Needed: the gripping part of a cable gland on a robot's turning column. It grips five cables so that their ±170° of twist stays on one side of it.

- Cables: 4 × 7 mm and 1 × 8 mm, at 72° steps on a 12 mm radius round the centre; the first lies on the x axis, the 8 mm one at 144°.
- It lies between two flat metal plates, each 6 mm thick. Both have holes over the cables, 9.5 mm and 10.5 mm in diameter.
- Two spacers, 8 mm in diameter, stand at x = ±27 mm and hold the plates exactly 4 mm apart.
- The upper plate is 68 × 42 mm with fully rounded ends.
- No cable may rub on a plate's edge.
- The cables are threaded through endwise before their plugs go on.
- Some gear grease may reach it. 300 a year.

The part must squeeze the cables and also line ten metal holes, so I make it one moulding in NBR, which stands grease.

Its body is a pad of 68 × 42 mm, as large as the plate above, and 5 mm thick. The spacers stop the plates at 4 mm, so the rubber is always squeezed by a fifth, whatever the torque on the screws. It then closes inward on the cables. The bores start 0.4 mm under the cables, at 6.6 and 7.6 mm, for a first grip.

Round each bore a collar stands out on both sides, 16 mm long overall: 4 mm for the gap and 6 mm for each plate. The collars are 9.3 and 10.3 mm in diameter, 0.2 mm under their holes, with a wall of 1.35 mm. Two holes of 8.2 mm pass the spacers. The pad's edge has draft from its middle, so it leaves a simple two-plate mould.

CAD program (OpenSCAD, mm):

```openscad
// Turret grommet.

$fn = 96;

DRAFT = 1.2;
TRUNK = 7;
WRIST_TRUNK = 8;
CABLE_GRIP = 0.4;
GROMMET_THICK = 5;
GLAND_SPACER = [4.3, 8, 4];
CABLE_ROOM = 2.5;
COLLAR_PLAY = 0.2;
eps = 0.01;

function polar(radius, angle) = [radius * cos(angle), radius * sin(angle)];

HOLDER_THICK = 6;
HOLDER_CABLES = [for (k = [0:4]) polar(12, 72 * k)];  // J1 power, J3 power, wrist trunk, J2 power, signal trunk

// A rubber grommet that two screws squeeze under an oval plate.
size = [68, 42];  // length, width
screws = [[-27, 0], [27, 0]];
cables = [TRUNK, TRUNK, WRIST_TRUNK, TRUNK, TRUNK];  // diameters

half = GROMMET_THICK / 2;
seat = GLAND_SPACER[2] / 2;

module disc(d, at, end) {
    translate(at)
        cylinder(d = d, h = 2 * end, center = true);
}

// A cast slot, with draft from the parting at z = 0 to each end.
module drawn_slot(length, width, end) {
    r = width / 2;
    hull()
        for (x = [-1, 1] * (length / 2 - r), side = [0, 1])
            translate([x, 0, 0])
                mirror([0, 0, side])
                    cylinder(r1 = r, r2 = r - end * tan(DRAFT), h = end);
}

difference() {
    union() {
        drawn_slot(size[0], size[1], half);
        for (i = [0:4])
            disc(cables[i] + CABLE_ROOM - COLLAR_PLAY, HOLDER_CABLES[i], seat + HOLDER_THICK);
    }
    for (i = [0:4])
        disc(cables[i] - CABLE_GRIP, HOLDER_CABLES[i], seat + HOLDER_THICK + eps);
    for (at = screws)
        disc(GLAND_SPACER[1] + COLLAR_PLAY, at, half + eps);
}
```
